The operator of our inspection microscope needs a shelf at the front right. A monitor 230 mm wide, a joystick console of 110 x 165 mm and a mouse stand on it side by side.

It mounts on a vertical steel tube face, 120 mm high with a 6 mm wall that can be tapped. Take that face as y = 0 and the middle of the shelf as x = 0. The shelf's surface lies 20 mm below the tube's top edge. The tube ends at x = 197; beyond that, the 3 mm end cap of another tube carries the face on, flush. A rail bed and its cover jut out 60 mm from the face, 20 mm above the shelf.

A rack for the supply boxes hangs underneath on four posts with M6 threads, at x ±223, 58 and 300 mm out from the face. The leads and their plugs go down behind the monitor, through an opening of 140 x 30 mm, lined with a rubber grommet. Everything together weighs 11 kg. People lean on the front edge too, so add 200 N there. We build ten a year.

The shelf is one sheet of 3 mm DC01, laser-cut, folded and painted. The top is 485 x 317 mm, enough for the rack's posts and the three devices.

Leaning, the 11 kg and the shelf's own 5 kg together give about 90 N m at the tube. Both sides are folded down 75 mm there and act as gussets: 90,000 / 5,600 mm³ = 16 MPa. Toward the front they taper to 16 mm, as the bending falls off.

A rear flange takes six M6 screws in two rows, 16 and 40 mm below the top. The upper row does the work. The sides' heels bear at 75 mm, the left one on the tube and the right one on the end cap beside it, so the pull is 90 N m / 59 mm = 1.5 kN, shared by three screws.

The slot for the leads is centred, 85 mm out. Edges are broken 0.25 mm by brushing the flat blank, since hands meet them.

CAD program (CadQuery, mm):

```python
"""Right shelf."""

import cadquery as cq

CLEARANCE = {3: 3.4, 4: 4.5, 5: 5.5, 6: 6.6, 8: 9, 10: 11}
EDGE_BREAK = 0.25  # on cut edges that a hand meets: milled, or brushed on sheet that is too large for the tumbler
SHELF_W = 485
RIGHT_SHELF_D = 317
SHELF_T, SHELF_H, SHELF_TIP, SHELF_FLAT = 3, 75, 16, 100
SHELF_SCREWS = [(x, z) for x in (-170, 0, 170) for z in (-40, -16)]  # the upper row takes the pull of the top
HOSE_SLOT_AT = (118, -85)
HOSE_SLOT = (140, 30)
RACK_POSTS = [(x, y) for x in (-223, 223) for y in (-300, -58)]


def shelf(depth):
    half, back = SHELF_W / 2, -2 * SHELF_T
    inside = half - SHELF_T
    top = (
        cq.Workplane("XZ", origin=(0, back, 0))
        .polyline([
            (half, -SHELF_H), (half, 0), (-half, 0), (-half, -SHELF_H),
            (-inside, -SHELF_H), (-inside, -SHELF_T), (inside, -SHELF_T), (inside, -SHELF_H),
        ])
        .close()
        .extrude(depth + back)
        .edges("|Y and >>Z[-2]").fillet(SHELF_T)
        .edges("|Y and >Z").fillet(2 * SHELF_T)
    )
    # the sides taper into gussets
    taper = (
        cq.Workplane("YZ", origin=(-half, 0, 0))
        .polyline([(-depth, -SHELF_TIP), (-depth, -SHELF_H), (-SHELF_FLAT, -SHELF_H)])
        .close()
        .extrude(SHELF_W)
    )
    # their heels bear on the mounting face
    heels = (
        cq.Workplane("XY", origin=(0, back, -SHELF_H))
        .pushPoints([(-(SHELF_W - SHELF_T) / 2, 0), ((SHELF_W - SHELF_T) / 2, 0)])
        .box(SHELF_T, -back, SHELF_H + 2 * back, centered=(True, False, False))
    )
    flange = (
        cq.Workplane("YZ", origin=(-back - half, 0, 0))
        .polyline([
            (0, -SHELF_H), (0, 0), (2 * back, 0),
            (2 * back, -SHELF_T), (-SHELF_T, -SHELF_T), (-SHELF_T, -SHELF_H),
        ])
        .close()
        .extrude(SHELF_W + 2 * back)
        .edges(cq.selectors.NearestToPointSelector((0, -SHELF_T, -SHELF_T))).fillet(SHELF_T)
        .edges(cq.selectors.NearestToPointSelector((0, 0, 0))).fillet(2 * SHELF_T)
    )
    screws = cq.Workplane("XZ").pushPoints(SHELF_SCREWS).circle(CLEARANCE[6] / 2).extrude(SHELF_T)
    return top.cut(taper).union(heels).union(flange).cut(screws)


def break_edges(sheet, size, t):
    """A chamfer on both sides of a sheet, round its outline and its cut-outs but not its screw holes."""
    bend_lines = sheet.faces("%CYLINDER").edges("%LINE").vals()
    sharp = [
        edge
        for edge in sheet.edges().vals()
        if abs(edge.Length() - t) > 0.01
        and not edge.IsClosed()
        and not any(edge.isSame(line) for line in bend_lines)
    ]
    return sheet.newObject(sharp).chamfer(size)


posts = cq.Workplane("XY").pushPoints(RACK_POSTS).circle(CLEARANCE[6] / 2).extrude(-SHELF_T)
hose_slot = cq.Workplane("XY").center(0, HOSE_SLOT_AT[1]).slot2D(*HOSE_SLOT).extrude(-SHELF_T)  # for the leads

part = break_edges(shelf(RIGHT_SHELF_D).cut(posts).cut(hose_slot), EDGE_BREAK, SHELF_T)

# the left end is the mirror image of the right end
end_zone = cq.Workplane("XY").box(100, 800, 400).translate((250, 0, 0))
right_end = part.intersect(end_zone)

result = part.cut(end_zone.mirror("YZ")).union(right_end.mirror("YZ"))
```
